Needed: 169 loose wheels a year for the mechanical memory of a letter sorter. Each wheel stores one binary digit by standing in one of two places on its shaft.

- Shaft: 4.76 mm diameter. Measured from the wheel's outer face in its first place, it has grooves from 4.8 to 6.8 mm and from 9.8 to 11.8 mm, each 0.5 mm deep.
- The wheel must stay in either place under jolts, yet move over with a push of about 1 N on its rim.
- It rolls on strips 3 mm wide at 6 mm pitch, whose tops lie 9.5 mm below the shaft's axis.
- The next wheel's outer face stands 12 mm away and may still be in its first place when this one has moved 5 mm.
- It works dry among paper dust and must go on from the shaft's free end.
- There is no budget for a mould.

A separate spring in every wheel would be far too fiddly, so the detent is part of the wheel. Sintered nylon is springy, runs dry on steel and needs no tool.

The tongue is 2.6 mm wide, 0.7 mm thick and 6 mm long, in a slot cut into the hub. Its barb reaches 0.48 mm into a groove, 5 mm from the root. The bore has 0.17 mm of play on each side of the shaft, and the tongue pushes the wheel over by that much, so to leave the groove it bends only 0.31 mm. With a modulus of about 1,700 MPa this takes 3EIδ/L³ = 0.9 N, and the barb's slopes and friction turn it into roughly 0.8 N along the shaft. The strain is about 1.3%.

The bore is a hexagon, 5.1 mm across flats. The wheel runs on the flats, and the corners take up dust.

The disc is 19 mm across with a 3 mm tread. The hub is 6.8 mm long: 5 + 6.8 = 11.8 mm, just inside the 12 mm pitch. Six windows take out over a third of the disc and leave 1 mm spokes and a rim of 1.2 mm.

CAD program (CadQuery, mm):

```python
"""Code wheel. It runs on six flats, whose corners take up paper dust. A springy tongue clicks into a groove and holds it with 0.8 N"""

import math

import cadquery as cq

RUNNING = 0.1
CODE_SHAFT_D = 4.76
WHEEL_D = 19
WHEEL_T = 3
WHEEL_L = 6.8
WHEEL_HUB_D = 7
WHEEL_BORE = 5.1
TONGUE_ROOT, TONGUE_W, TONGUE_T, SLIT, DETENT_DEPTH, DETENT_W = 0.8, 2.6, 0.7, 0.6, 0.5, 2
TONGUE_R = WHEEL_BORE / 2 + RUNNING
SPOKES, SPOKE_WINDOW = 6, ((5, 2.3), (7.4, 3.7), (8.2, 1.2))


def hexagon(across):
    """A hexagonal bar with flats towards +x and -x."""
    return (
        cq.Workplane("XY")
        .polygon(6, across / math.cos(math.pi / 6))
        .extrude(WHEEL_L)
        .rotate((0, 0, 0), (0, 0, 1), 30)
    )


back, seat = TONGUE_R + TONGUE_T, CODE_SHAFT_D / 2 + 0.02
barb = (TONGUE_R, WHEEL_L - 1.3 * DETENT_W), (seat - DETENT_DEPTH, WHEEL_L - DETENT_W / 2), (seat, WHEEL_L)
tongue = (
    cq.Workplane("XZ")
    .polyline([(back, WHEEL_L), (back, TONGUE_ROOT), (TONGUE_R, TONGUE_ROOT), *barb])
    .close()
    .extrude(TONGUE_W / 2, both=True)
)
window = (
    cq.Workplane("XY")
    .polyline([*((x, -y) for x, y in SPOKE_WINDOW), *SPOKE_WINDOW[::-1]])
    .close()
    .extrude(WHEEL_T)
)
slot = (
    cq.Workplane("XY", origin=(0, 0, TONGUE_ROOT))
    .box(back + SLIT, TONGUE_W + 2 * SLIT, WHEEL_L - TONGUE_ROOT, centered=(False, True, False))
)

part = cq.Workplane("XY").circle(WHEEL_D / 2).extrude(WHEEL_T)
for i in range(SPOKES):
    part = part.cut(window.rotate((0, 0, 0), (0, 0, 1), i * 360 / SPOKES))
part = part.union(hexagon(WHEEL_HUB_D)).cut(hexagon(WHEEL_BORE))

result = part.cut(slot).union(tongue)
```
